Lower half of a fibre clamp that feeds one fibre into a splicer. Datum: fibre axis above the carriage's middle; x towards the splice, y back, z up.

- Fibre, stripped in steps: 0.25 mm coating from x 20.5 to 15, 0.9 buffer to x 11, then 3 mm cord or cable 3 wide x 2 high. All on the axis.
- Carriage top: z -5, 22 x 18 mm, 3 thick. Round hole 2.1 at x 8; slot 2.5 x 2.1 at x -8. M2 threads start at z -8, at (4, 6) and (-4, -6).
- Lid: eye 11.8 wide on a 2 x 18 mm pin, axis y 10.8, z 1.7. Magnet 6 x 2 mm at (2.5, -6), facing down at z 0.4.
- Support the coating as near the splice as possible. Beyond x 19.5, neighbours reach up to z -3; nothing may pass x 24.
- Fibre pull 2.25 N.
- 3,000 a year.

Three fibre sizes have to share one axis, so I cut three grooves in a row. The 90° grooves are 0.16 and 0.63 mm deep, which puts coating and buffer within 0.02 mm of the axis. The cord's groove is round, with a shallow rectangle through it for flat cable.

Zinc die casting forms these small grooves cleanly and gives a stiff, heavy base. A nose 8 mm wide and only 2 mm deep carries the coating out to x 20.5 and passes 1 mm above the neighbours there.

Two cast pegs, 2 mm in diameter, drop into the carriage's hole and slot, so the base goes on straight. Two M2 screws, sunk level with the top, pull it onto the guide. A second magnet sits flush in a pocket under the lid's. The two hinge lugs stand just outside the lid's eye; their holes are reamed to 1.98 mm and grip the pin.

CAD program (CadQuery, mm):

```python
"""Left holder base."""

import cadquery as cq

DRAFT = 1
HOLDER_Z = -5
BLOCK_HOLES = [(4, 6), (-4, -6)]
HOLDER_PEGS = (-8, 8)
PEG_D = 2
PEG_H = 1.5
LID_PIN = (10.8, 1.7)
LID_MAGNET = (2.5, -6)
HOLDER_SCREW_Z = -2
NOSE, BUFFER_STEP, CORD_STEP = -20.5, -15, -11  # times side, where the grooves for coating, buffer and cord begin
HOLDER_X = 13
NOSE_Y = 4
NOSE_Z = -2


def vee(start, depth):
    """Vee groove along the top, from start to beyond the far end of the holder."""
    return (
        cq.Workplane("YZ", origin=(start, 0, 0))
        .polyline([(0, -depth), (depth + 0.1, 0.1), (-depth - 0.1, 0.1)])
        .close()
        .extrude(side * 14 - start)
    )


side = -1

# Block, with its nose
block = (
    cq.Workplane("XY", origin=(0, -0.5, HOLDER_Z))
    .placeSketch(cq.Sketch().rect(2 * HOLDER_X, 19).vertices().fillet(1.5))
    .extrude(-HOLDER_Z, taper=1.5)
)
nose = (
    cq.Workplane("XY", origin=(side * (NOSE + CORD_STEP) / 2, 0, NOSE_Z))
    .rect(CORD_STEP - NOSE, 2 * NOSE_Y)
    .extrude(-NOSE_Z)
    .edges("|Z")
    .fillet(1)
)
nose_root = (
    cq.Workplane("XY", origin=(side * (CORD_STEP - HOLDER_X) / 2, 0, HOLDER_Z))
    .rect(HOLDER_X + CORD_STEP, 2 * NOSE_Y)
    .extrude(NOSE_Z - HOLDER_Z)
)

# Lugs for the lid pin
y, z = LID_PIN
lug_profile = (
    cq.Sketch()
    .polygon([
        (8.3, HOLDER_Z),
        (y + 2.6, HOLDER_Z),
        (y + 2.4, z + 2.4),
        (8.4, z + 2.4),
        (8.3, HOLDER_Z),
    ])
    .vertices(">Y")
    .fillet(2.3)
)
lug_sides = (
    cq.Workplane("XY", origin=(7.7, 10, HOLDER_Z))
    .rect(3.4, 10)
    .extrude(10, taper=DRAFT)
)
lugs = (
    cq.Workplane("YZ", origin=(5, 0, 0))
    .placeSketch(lug_profile)
    .extrude(5)
    .intersect(lug_sides)
    .mirror("YZ", union=True)
)

pegs = (
    cq.Workplane("XY", origin=(0, 0, HOLDER_Z))
    .pushPoints([(x, 0) for x in HOLDER_PEGS])
    .circle(PEG_D / 2)
    .extrude(-PEG_H)
)

# Groove for the cord
cord = cq.Workplane("YZ", origin=(side * CORD_STEP, 0, 0))
cord_length = side * (14 - CORD_STEP)
cord_groove = cord.circle(3 / 2).extrude(cord_length).union(
    cord.rect(3.2, 2).extrude(cord_length)
)

pin_hole = (
    cq.Workplane("YZ", origin=(-10, 0, 0))
    .center(*LID_PIN)
    .circle(1.98 / 2)
    .extrude(20)
)

result = (
    block.union(nose)
    .union(nose_root)
    .union(lugs)
    .union(pegs)
    .cut(vee(side * NOSE, 0.16))
    .cut(vee(side * BUFFER_STEP, 0.63))
    .cut(cord_groove)
    .copyWorkplane(cq.Workplane("XY"))
    .pushPoints(BLOCK_HOLES)
    .cboreHole(2.4, 4.2, -HOLDER_SCREW_Z, depth=-HOLDER_Z)
    .pushPoints([LID_MAGNET])
    .hole(6.05, 2)
    .cut(pin_hole)
)
```
